This hub carries a push-on disc brush at the lower end of a gearmotor shaft. Measure downward from the underside of the plate that presses on the brush; the hub clamps this plate against the shaft's collar.

The shaft is 18 mm across and ends at 20.5 mm, with an M6 thread in its end. Its key is 6 mm wide, stands 11.5 mm from the axis and runs from 0 to 18 mm. The brush has a hexagon socket 46.4 mm across flats. Three spring barbs in it, on the flats, are centred at 8 mm, 1.8 mm high, and reach in to a radius of 22.4 mm.

Torque is 5.3 N m in work and 10 N m at the peak. The brush goes on blind, from below, and comes off with a pull. It runs in detergent water. We need 4,000 a year.

The brush settles the outside: a hexagon 46 mm across flats, with 0.4 mm of play. Bar is sold in that section, so I saw it from hexagon bar and only turn the ends and the groove. 6061 aluminium keeps it light and does not rust.

The hub is 21 mm long, 0.5 mm longer than the shaft below the plate, so a screw and washer clamp the hub and not the shaft's end. A 45° cone at the lower end, 5.6 mm high at the corners, guides the brush's socket on. The groove runs from 5 to 9 mm below the datum and is 42 mm across at its floor, so the barbs snap in behind the flats.

The barbs settle both slopes. They reach in to a radius of 22.4 mm, so on a lower end of 22.5 mm radius they would land on the flat and not on the cone. The cone therefore starts at 42 mm across, 1.4 mm inside them. They hook 0.6 mm behind the flats, and a square wall under them would free the brush only if the barbs themselves sloped. So the groove's lower wall slopes down and outward at 45°, from 44 mm across at 9 mm below the datum, and a pull spreads the barbs. A lifted brush drops 0.5 mm before they rest on it.

The two slopes leave 6.9 mm of each corner to drive the brush, 5 mm above the groove and 1.9 mm below it. At 10 N m each corner bears about 130 N, which even a plastic socket takes.

The bore is reamed and the keyway broached 6 mm wide. At 10 N m the key presses on 18 × 2.5 mm with about 22 MPa, which the aluminium bears easily.

The model, in CadQuery:

```python
"""Brush hub. z runs upward: the brief's datum lies at z = 83, and the hub's lower end at z = 62."""

import math
import cadquery as cq

HUB_AF = 46
HUB_Z = (62, 83)
SHAFT_D = 18


def turned(*profile):
    """A round piece from its half section (radius, z)."""
    return cq.Workplane("XZ").polyline(profile).close().revolve(360, (0, 0, 0), (0, 1, 0))


z0, z1 = HUB_Z
result = (
    cq.Workplane("XY", origin=(0, 0, z0))
    .polygon(6, HUB_AF / math.cos(math.pi / 6))
    .extrude(z1 - z0)
    .intersect(turned((0, z0), (21, z0), (27, z0 + 6), (27, z1), (0, z1)))  # lead-in for the brush and its barbs
    .cut(turned((21, z0 + 12), (22, z0 + 12), (30, z0 + 4), (30, z0 + 16), (21, z0 + 16)))  # groove; its lower wall slopes, so a pull frees the barbs
    .faces(">Z")
    .workplane(origin=(0, 0, z1))
    .hole(SHAFT_D)
    .moveTo(11.8 / 2, 0)
    .rect(11.8, 6)
    .cutThruAll()
)
```
